- This is the plug end of a hollow post that carries equipment on a sewer crawler. Zero is the face where plug and socket meet.
- Socket: bore 22 mm, 17 deep, with an outer flange 34 across on a 30 mm neck, its back sloped by 15 degrees. A split clamp grips both flanges and reaches 5 mm to each side of zero. The plug needs the matching flange.
- Contacts: a 14 x 8 mm insert whose front face lies 12 mm inside the socket, with pins 4 mm long. They need a shroud.
- A 2 mm pin, 10 long, at a radius of 13, must stand out 6 mm to set the angle.
- Post: axis 24 mm behind zero, a flat 12 mm from that axis, a 14 mm cross bore.
- Wires need an 11 mm way.
- Bending: 5 N m. Watertight to 100 m, for good at the post.
- 240 a year.

The part is round apart from one pin hole, so I turn it from 316 stainless, which also stands brazing to the post.

The plug is 21.96 mm across and 16 long. Its O-ring groove lies only 2.5 mm from the flange. The seal therefore travels a short way, and little air is squeezed as the plug goes home. In front of the insert a skirt, 18 mm inside, runs 4 mm on and shrouds the pins to their tips.

The flange copies the socket's, 34 on 30 with a 15 degree back. Its neck continues to 5.5 mm, just past the clamp. The pin's hole goes 4 mm into that solid collar and stays blind.

A 13.94 mm tenon, 4.5 long, enters the cross bore, and a 22 mm shoulder meets the flat. Even the bare tenon, bored to 11, would see only 5,000 / 163 = 31 MPa.

The model, in build123d:

```python
"""Plug stub."""

from functools import cache
from math import radians, sin, sqrt, tan
from build123d import *

DRILL_POINT = 140
GROOVE_W = 2
GROOVE_DEPTH = 1.15
BOND = 0.04
NOSE_L = 5
PLUG_D = 22
PLUG_L = 16
PLUG_SEAL_AT = -2.5
CLOCK_PIN_R, CLOCK_PIN_D, CLOCK_PIN_L, CLOCK_PIN_OUT = 13, 2, 10, 6  # the pin finds its hole 2 mm before the contacts meet
INSERT_D = 14
INSERT_L = 8
CONTACT_L = 4
SKIRT_D = 18
WIRE_WAY_D = 11
FLANGE = (30, 34)
FLANGE_T = 2.5
FLANGE_SLOPE = 15
POST_FLAT = 12
POST_AXIS = 24
NECK_D = 22
TENON_D = 14
TENON_L = 4.5


def trace(corners):
    """Runs (start, end, middle or None) round corners. A third number rounds the corner, or chamfers it if negative; a fourth reaches it on an arc of that radius."""
    runs, cuts = [], []
    for k, corner in enumerate(corners):
        before, here, after = (Vector(*corners[(k + step) % len(corners)][:2]) for step in (-1, 0, 1))
        size = corner[2] if len(corner) > 2 else 0
        back, on = (before - here).normalized(), (after - here).normalized()
        half = radians(back.get_angle(on)) / 2
        reach = size / tan(half) if size > 0 else -size
        middle = here + (back + on).normalized() * (size / sin(half) - size) if size > 0 else None
        cuts.append((here + back * reach, here + on * reach, middle))
    for k, (start, end, middle) in enumerate(cuts):
        last, bulge = cuts[k - 1][1], None
        if len(corners[k]) > 3:
            chord, radius = start - last, corners[k][3]
            bulge = (last + start) / 2 + chord.cross(Vector(0, 0, 1)).normalized() * (radius - sqrt(radius**2 - chord.length**2 / 4))
        runs += [(last, start, bulge), (start, end, middle)]
    return [run for run in runs if (run[1] - run[0]).length > 1e-6]


def outline(corners):
    """A sketch through the corners."""
    with BuildSketch() as sketch:
        with BuildLine():
            for start, end, middle in trace(corners):
                Line(start, end) if middle is None else ThreePointArc(start, middle, end)
        make_face()
    return sketch.sketch


def section(corners):
    """The half section (radius, height) of a round piece."""
    return Plane.XZ * outline(corners)


def gland(diameter, at):
    """Corners of the groove for an O-ring that seals in a bore of this diameter, in rising order."""
    land, root = diameter / 2 - 0.02, diameter / 2 - GROOVE_DEPTH
    return [(land, at - GROOVE_W / 2), (root, at - GROOVE_W / 2), (root, at + GROOVE_W / 2), (land, at + GROOVE_W / 2)]


@cache
def turned(corners):
    with BuildPart() as tool:
        revolve(section(list(corners)), Axis.Z)
    return tool.part


class Bore(BasePartObject):
    """A hole below the workplane, by its steps (diameter, depth), with a lead-in chamfer; it clears all that stands above its mouth up to above."""

    def __init__(self, *steps, lead=0, above=0, point=False):
        wall, top = [(0, above)], above
        for diameter, depth in steps:
            wall += [(diameter / 2, top), (diameter / 2, -depth)]
            top = -depth
        if lead:
            wall[1:2] = [(steps[0][0] / 2 + lead, above), (steps[0][0] / 2, above - lead)]
        wall.append((0, top - point * steps[-1][0] / 2 / tan(radians(DRILL_POINT / 2))))
        super().__init__(turned(tuple(wall)), mode=Mode.SUBTRACT)


def flange(size, at=0, way=1):
    """Corners of a coupling's flange, from its face to its neck."""
    neck, rim = size
    return [(rim / 2, at, -0.3), (rim / 2, at + way * (FLANGE_T - (rim - neck) / 2 * tan(radians(FLANGE_SLOPE)))), (neck / 2, at + way * FLANGE_T)]


NOSE_D, PLUG_FACE = FLANGE[0], CONTACT_L - PLUG_L
PLUG_TAIL = PLUG_FACE + INSERT_L
PLUG_SHOULDER = NOSE_L + 0.5
PLUG = [(WIRE_WAY_D / 2, PLUG_TAIL), (INSERT_D / 2, PLUG_TAIL), (INSERT_D / 2, PLUG_FACE), (SKIRT_D / 2, PLUG_FACE), (SKIRT_D / 2, -PLUG_L), (PLUG_D / 2 - 0.02, -PLUG_L, -0.8), *gland(PLUG_D, PLUG_SEAL_AT),
        (PLUG_D / 2 - 0.02, 0), *flange(FLANGE)]
FLIP = Rot(180, 0, 0)
PLUG_NECK = POST_AXIS - POST_FLAT
PLUG_STUB = [*PLUG, (NOSE_D / 2, PLUG_SHOULDER, -0.4), (NECK_D / 2, PLUG_SHOULDER), (NECK_D / 2, PLUG_NECK), (TENON_D / 2 - 0.03, PLUG_NECK),
             (TENON_D / 2 - 0.03, PLUG_NECK + TENON_L, -0.3), (WIRE_WAY_D / 2, PLUG_NECK + TENON_L, -0.3)]


class ClockPinHole(Bore):
    def __init__(self):
        super().__init__((CLOCK_PIN_D + BOND, CLOCK_PIN_L - CLOCK_PIN_OUT), point=True)


CLOCK_PIN = Pos(CLOCK_PIN_R, 0) * FLIP

with BuildPart() as stub:
    revolve(section(PLUG_STUB), Axis.Z)
    with Locations(CLOCK_PIN):
        ClockPinHole()

result = stub.part
```
